A robot's drying beam must swing about an upright pin and also rock a little sideways, and this part joins the two motions. The 30 mm pin runs in two flanged bushes, 34 mm outside and 14 long under the flange, that go in from top and bottom. The rock axis crosses the pin's axis at right angles; that crossing is the datum. Along it, 16 × 28 mm dowels reach into bushes in two plates whose faces are 41.5 mm ahead and behind; the flanges of these bushes stand 1 mm inward from those faces. Side walls stand 35 mm to each side. The beam's yoke lies 28 below, and a bush flange of 2 mm goes between. When someone steps on a beam tip, the pin pulls down with 8 kN, of which one dowel can take 5.5. It works in spray; 800 a year.

Swing and rock axes have to cross squarely, so both seats are made in one solid block. It is sawn from 6061-T6 flat bar to 80 × 50 × 48 mm, bored on the mill and reamed in a jig for the dowels.

At 80 mm long it leaves 1.5 mm to each end plate: 1 for the bush's flange and 0.5 to run free. At 50 mm wide it clears the side walls by 10 mm, room to rock. It reaches from 26 mm below the rock axis to 22 above, so the bushes sit far apart.

A 34 mm bore runs through. The dowel holes are 15.98 mm for a press fit and 16 deep, which leaves 7 mm of metal to the bore.

A dowel takes up to 5.5 kN, about 6.5 mm outside the block. On a 15 mm seat that gives 23 MPa of direct pressure and 128 from tilting, about 150 MPa at the mouth, which this alloy carries.

The part in build123d (millimetres):

```python
"""Swing boss. x forward, z up; the origin is on the floor, on the pin's axis, 88 mm below the rock axis."""

from build123d import *

CUT = Mode.SUBTRACT
SIDES = (1, -1)  # front, rear
UP = (0, 0, 1)
FORE = (1, 0, 0)
LEFT = (0, 1, 0)
BEAM_Z = (18, 50)
YOKE = 10
YOKE_TOP = BEAM_Z[1] + YOKE
SWING_BUSH = (34, 16, 42, 2)
BOSS, BOSS_Z = (80, 50), (YOKE_TOP + SWING_BUSH[3], 110)
ROCK_Z = 88
TRUNNION = (16, 28)
TRUNNION_SEAT = 15
DOWEL_SEAT = TRUNNION[0] - 0.02


def about(half, middle=0):
    return (middle - half, middle + half)


def at(point, way=UP, across=None):
    """A place whose z points along way."""
    return Location(Plane(point, x_dir=across or (LEFT if abs(Vector(way).X) > 1e-6 and abs(Vector(way).Y) < 1e-6 else FORE if abs(Vector(way).X) < 1e-6 else UP), z_dir=way))


def outline(points, r=0, grow=0):
    """A polygon with round corners; a third number at a corner is its own radius."""
    with BuildSketch() as sketch:
        corners = [p[:2] for p in points]
        turn = sum(a[0] * b[1] - a[1] * b[0] for a, b in zip(corners, corners[1:] + corners[:1]))
        Polygon(*(corners if turn > 0 else corners[::-1]), align=None)
        for x, y, *own in points:
            if radius := own[0] if own else r:
                fillet(sketch.vertices().sort_by_distance((x, y, 0))[0], radius)
        if grow:
            offset(amount=grow, kind=Kind.INTERSECTION)
    return sketch.sketch


def rectangle(xs, ys, r=0):
    return outline([(xs[0], ys[0]), (xs[1], ys[0]), (xs[1], ys[1]), (xs[0], ys[1])], r)


def along_z(sketch, zs, mode=Mode.ADD):
    extrude(Plane.XY.offset(zs[0]) * sketch, zs[1] - zs[0], dir=UP, mode=mode)


def block(xs, ys, zs, r=0, mode=Mode.ADD):
    along_z(rectangle(xs, ys, r), zs, mode)


def circles(d, centres=((0, 0),)):
    with BuildSketch() as sketch:
        with Locations(*centres):
            Circle(d / 2)
    return sketch.sketch


def disc(d, zs, centres=((0, 0),), mode=Mode.ADD):
    along_z(circles(d, centres), zs, mode)


def bore(d, zs, centres=((0, 0),)):
    disc(d, zs, centres, CUT)


def holes(places, d, depth, start=-1):
    """Holes down the -z of each place."""
    extrude([place * Pos(0, 0, -depth) * circles(d).face() for place in places], depth - start, mode=CUT)


with BuildPart() as part:
    block(about(BOSS[0] / 2), about(BOSS[1] / 2), BOSS_Z)
    bore(SWING_BUSH[0], BOSS_Z)
    holes([at((side * BOSS[0] / 2, 0, ROCK_Z), (side, 0, 0)) for side in SIDES], DOWEL_SEAT, TRUNNION_SEAT + 1)

result = part.part
```
